A spring balancer rocks between the two cheeks of a cradle on a robot. I need the pivot that carries it on each side, 400 a year.

All distances are from the balancer's middle plane. Its housing holds a PTFE-lined bush of 50 mm bore from 173 to 195 mm, whose flange ends at 197.5 mm. The cradle's cheek starts at about 202 mm and is milled flat at 230 mm. It has a 60 mm H7 bore right through and six M8 threads on an 80 mm circle in the outer face.

The balancer pulls with up to 49 kN, shared by both sides, and rocks by up to 18° from its middle position. It is laid between the cheeks first, so the pivot has to go in from outside. It must also keep the balancer from wandering sideways.

Going in from outside means that every step must grow outwards, so this is a plain turned part: 50 mm in the bush, 60 mm in the cheek, then a 98 mm flange for the six screws. I turn it from tempered 42CrMo4 bar in one piece.

Each pivot takes 24.5 kN. On the bush that is 24,500 / (50 x 22) = 22 MPa. The load acts 14 mm from the step between the two diameters, and bends the 50 mm section there with 343 N m, or 28 MPa. Strength is no concern.

The step lies at 198 mm, half a millimetre outside the bush's flange, so the two pivots between them hold the balancer sideways. Both diameters are 0.04 mm under size, to slide in by hand, and their leading edges are chamfered. The flange is 12 mm thick.

The model, in CadQuery:

```python
"""Balancer pivot."""

import cadquery as cq

CLEARANCE = {3: 3.4, 4: 4.5, 5: 5.5, 6: 6.6, 8: 9, 10: 11, 12: 13.5, 16: 17.5, 20: 22, 24: 30}
FIT = 0.02

TRUNNION = 195
CRADLE_SIDE = 230
PIVOT_DEPTH = 22
PIVOT_R = 30
PIVOT = [
    (0, TRUNNION - PIVOT_DEPTH),
    (25 - FIT - 1, TRUNNION - PIVOT_DEPTH),
    (25 - FIT, TRUNNION - PIVOT_DEPTH + 1),
    (25 - FIT, TRUNNION + 3),
    (PIVOT_R - FIT - 1, TRUNNION + 3),
    (PIVOT_R - FIT, TRUNNION + 3 + 1),
    (PIVOT_R - FIT, CRADLE_SIDE),
    (49, CRADLE_SIDE),
    (49, 242 - 2),
    (49 - 2, 242),
    (0, 242),
]

pivot = cq.Workplane("XZ").polyline(PIVOT).close().revolve(360, (0, 0, 0), (0, 1, 0))

bolt_holes = (
    cq.Workplane("XY", origin=(0, 0, 242))
    .polarArray(40, 0, 360, 6)
    .circle(CLEARANCE[8] / 2)
    .extrude(-(12 + 1))
)

result = pivot.cut(bolt_holes)
```
